The lift actuator of an underwater machine hangs between two eyes, and each needs a bearing for its pin. Each eye is 12 mm thick, with a 19 mm bore and a 28 mm outside diameter. It sits in the middle of a fork with a 20 mm gap. The pin is a 12 mm stainless shoulder screw.

Load is 4,500 N in normal lifting and 5,500 N at the current limit, square to the pin. The motion is a slow swing of 21 degrees at most. The bearing must also keep the eye from rubbing on the fork. It is under water, with sand about and nobody to grease it. Two pieces per eye, pressed in from either side, make 80 a year.

Slow swinging under high load suits phosphor bronze, turned from bar. It tolerates water and grit and is softer than the pin.

Each piece enters the eye by 5.8 mm, so a pair leaves 0.4 mm between them and both flanges seat. The outside is 19.05 mm, a press fit in the 19 mm bore. The bore is turned to 12.1 mm; pressing in closes it by about 0.03 mm inside the eye, which leaves about 0.07 mm of play.

The flange does two jobs. At 3.8 mm thick it brings the eye's width to 19.6 mm, so 0.2 mm remain on each side of the fork and bronze meets steel there. It also lengthens the bearing: less the chamfers, a pair offers about 18.4 mm, and 5,500 / (18.4 x 12) is 25 MPa. The eye's 12 mm alone would give 38 MPa. New bushes start near that, for the bore is tighter inside the eye than in the flanges: these carry their share only once about 0.015 mm has worn off the loaded side. Until then the bronze is still far from being crushed, but it wears faster. The flange is 25 mm across and stays inside the eye's outline.

The model, in FreeCAD:

```python
"""Ram bush."""

import FreeCAD as App
import Part
from FreeCAD import Vector

PLATE = 6
BUSH_FIT = 0.05
PIN_D = 12
LINK_BORE, LINK_FLANGE_D, LINK_FLANGE = 19, 25, 3.8


def half_section(*corners):
    """Half the section of a turned piece, (radius, z) at each corner; a third number chamfers that corner."""
    points = []
    for before, corner, after in zip(corners[-1:] + corners[:-1], corners, corners[1:] + corners[:1]):
        here = Vector(corner[0], 0, corner[1])
        if len(corner) > 2:
            for to in (before, after):
                direction = Vector(to[0], 0, to[1]) - here
                direction.normalize()
                points.append(here + direction * corner[2])
        else:
            points.append(here)
    return Part.Face(Part.makePolygon(points + points[:1]))


pin = PIN_D

r, bore = (LINK_BORE + BUSH_FIT) / 2, pin / 2 + 0.05
section = half_section(
    (bore, 0.2 - PLATE),
    (r, 0.2 - PLATE, 0.4),
    (r, 0),
    (LINK_FLANGE_D / 2, 0),
    (LINK_FLANGE_D / 2, LINK_FLANGE, 0.3),
    (bore, LINK_FLANGE, 0.4),
)
bush = section.revolve(Vector(0, 0, 0), Vector(0, 0, 1), 360)

result = bush
Part.show(result)
```
